Two hollow floats clip onto a pool cleaner's hose, and each must lift at least 0.35 N and stay dry inside at 2.5 m depth. This is the lower half of one; 60,000 a year. At the seam, its plan must match the upper half: a ring 78 mm across with a 43.8 mm bore, open on one side by 42.6 mm, so that it snaps over the 44 mm corrugated hose. The upper half is 15 mm high with walls of 1.8 mm; the inner 0.9 mm of its rim is cut back by 1.7 mm. The two are to be joined for good, without glue or seal. Full sun and chlorinated water act on it for years.

Full sun points to ASA, which also welds well to itself by ultrasound. The part is a trough 15 mm deep with 1.8 mm walls, leaning in by 4° so that it leaves the mould easily. The finished float displaces about 67 cm³ and weighs about 24 g, which gives some 0.42 N of lift. At 2.5 m the flat bottom, at most 13.5 mm between walls, sees 0.025 × 13.5² / (2 × 1.8²) = 0.7 MPa.

The seam decides whether it stays dry. A tongue 0.8 mm thick and 1.5 high is to enter the upper half's cut-back rim and line the halves up. On it stands a ridge 0.5 high with a 75° point, where the weld's energy gathers. Before welding the seam stands 0.3 mm open; as the ridge melts it closes, and the 0.2 mm left beyond the tongue takes 0.16 mm² of the ridge's section of 0.21 mm². The rest runs into the hollow or into the play beside the tongue, where it does no harm.

The tongue's outer face is set back all round to give 0.1 mm of play per side in the upper half's rim. With only 0.02 mm it could jam and spoil the weld, as mouldings 78 mm across vary by more than that.

The part in CadQuery (millimetres):

```python
"""Float bottom, drawn upside down: the seam is at z = 0, the floor's outside at z = 15, and the tongue points down."""

import math
import cadquery as cq

FLOAT_D, FLOAT_H, FLOAT_BORE, FLOAT_MOUTH, FLOAT_WALL = 78, 30, 43.8, 42.6, 1.8
FLOAT_TONGUE = 1.5
DIRECTOR_H, DIRECTOR_ANGLE = 0.5, 75  # energy director on the tongue, for a watertight ultrasonic weld


def float_plan(inset=0.0, z=0.0):
    """A ring that is open on one side."""
    r, bore, mouth = FLOAT_D / 2 - inset, FLOAT_BORE / 2 + inset, FLOAT_MOUTH / 2 + inset
    inner, outer = 6 - inset, 5 - inset  # corner radii of the horns

    # centres of the rounded corners, and where the corners meet the bore and the rim
    inner_y, outer_y = mouth + inner, mouth + outer
    inner_x = math.sqrt((bore + inner) ** 2 - inner_y ** 2)
    outer_x = math.sqrt((r - outer) ** 2 - outer_y ** 2)
    bore_x, bore_y = (c * bore / (bore + inner) for c in (inner_x, inner_y))
    rim_x, rim_y = (c * r / (r - outer) for c in (outer_x, outer_y))

    return (
        cq.Workplane("XY", origin=(0, 0, z))
        .moveTo(inner_x, mouth)
        .lineTo(outer_x, mouth)
        .tangentArcPoint((rim_x, rim_y), relative=False)
        .threePointArc((-r, 0), (rim_x, -rim_y))
        .tangentArcPoint((outer_x, -mouth), relative=False)
        .lineTo(inner_x, -mouth)
        .tangentArcPoint((bore_x, -bore_y), relative=False)
        .threePointArc((-bore, 0), (bore_x, bore_y))
        .tangentArcPoint((inner_x, mouth), relative=False)
        .close()
    )


def float_half():
    """A trough with a stepped rim."""
    height = FLOAT_H / 2
    trough = float_plan().extrude(height, taper=4).faces(">Z").edges().fillet(1.6)
    return trough.cut(float_plan(FLOAT_WALL).extrude(height - FLOAT_WALL, taper=4))


tongue_inset = FLOAT_WALL / 2 + 0.1  # 0.1 of play per side in the upper half's rim
tongue = float_plan(tongue_inset).extrude(-FLOAT_TONGUE).cut(float_plan(FLOAT_WALL).extrude(-FLOAT_TONGUE))

director = (
    float_plan(tongue_inset, -FLOAT_TONGUE)
    .extrude(-DIRECTOR_H, taper=DIRECTOR_ANGLE / 2)
    .cut(float_plan(FLOAT_WALL, -FLOAT_TONGUE).extrude(-DIRECTOR_H, taper=-DIRECTOR_ANGLE / 2))
)

result = float_half().union(tongue).union(director)
```
